An operator raises a counterbalanced sliding door with the fingertips of one or both hands, using up to 40 N. This part gives them their hold. It goes in from the front through a round-ended slot, 478 × 32 mm, in a 5 mm acrylic pane. Taking the pane's front face as datum, the door's painted skin stands 2 mm forward of it, and the nearest fixed piece passed as the door slides, a lamp's shade, lies 50 mm behind it. The handle is wiped with disinfectant, and gloves must not snag on it. The maker needs 40 a year.

A projecting bar could snag gloves, and fingertips need little depth, so I make a long, shallow trough. It is milled from 6061 bar, since 40 a year would not repay a die or mould, and anodised against wiping.

A flange of 492 × 46 mm laps the pane by 7 mm all round, which gives about 7,100 mm² for bonding. It is 4 mm thick, so it stands 2 mm proud of the door's skin. The body behind it is 477.6 × 31.6 mm, with 0.2 mm of play on each side, so the slot's edge backs up the bond. It ends 15 mm behind the datum and leaves 35 mm to the shade.

The trough is 472 × 26 mm and 16 mm deep, over a 3 mm floor. A 10 mm radius round the floor suits a 20 mm ball mill and wipes clean. The front edges have 1 mm chamfers for gloves.

CAD program (OpenSCAD, mm):

```openscad
// Door pull.

$fn = 96;

PULL = [492, 46];
PULL_RIM = 10;
PULL_PROUD = 4;
PULL_DEEP = 16;
PULL_R = 10;
PULL_EDGE = 1;

eps = 0.01;

rim_r = PULL[1] / 2;
cup_r = (PULL[1] - 14.4) / 2;
pocket_r = rim_r - PULL_RIM;
floor_z = PULL_DEEP - PULL_PROUD;

// Stretches a round child into a slot along x.
module slot() {
    hull()
        for (side = [-1, 1])
            translate([side * (PULL[0] - PULL[1]) / 2, 0, 0])
                children();
}

module rim() {
    slot() {
        translate([0, 0, -PULL_PROUD])
            cylinder(h = PULL_EDGE, r1 = rim_r - PULL_EDGE, r2 = rim_r);
        translate([0, 0, PULL_EDGE - PULL_PROUD])
            cylinder(h = PULL_PROUD - PULL_EDGE, r = rim_r);
    }
}

module cup() {
    slot()
        translate([0, 0, -eps])
            cylinder(h = floor_z + 3 + eps, r = cup_r);
}

// The pocket, with its floor rounded into the walls.
module pocket() {
    slot()
        rotate_extrude()
            polygon(concat(
                [[0, -PULL_PROUD - eps], [pocket_r, -PULL_PROUD - eps]],
                [for (i = [0 : 24])
                    let (a = i * 90 / 24)
                    [pocket_r - PULL_R + PULL_R * cos(a),
                     floor_z - PULL_R + PULL_R * sin(a)]],
                [[0, floor_z]]
            ));
}

// The chamfer around the pocket's mouth.
module mouth() {
    slot()
        translate([0, 0, -PULL_PROUD - eps])
            cylinder(
                h = PULL_EDGE + 2 * eps,
                r1 = pocket_r + PULL_EDGE + eps,
                r2 = pocket_r - eps
            );
}

module door_pull() {
    rotate([-90, 0, 0])
        difference() {
            union() {
                rim();
                cup();
            }
            pocket();
            mouth();
        }
}

door_pull();
```
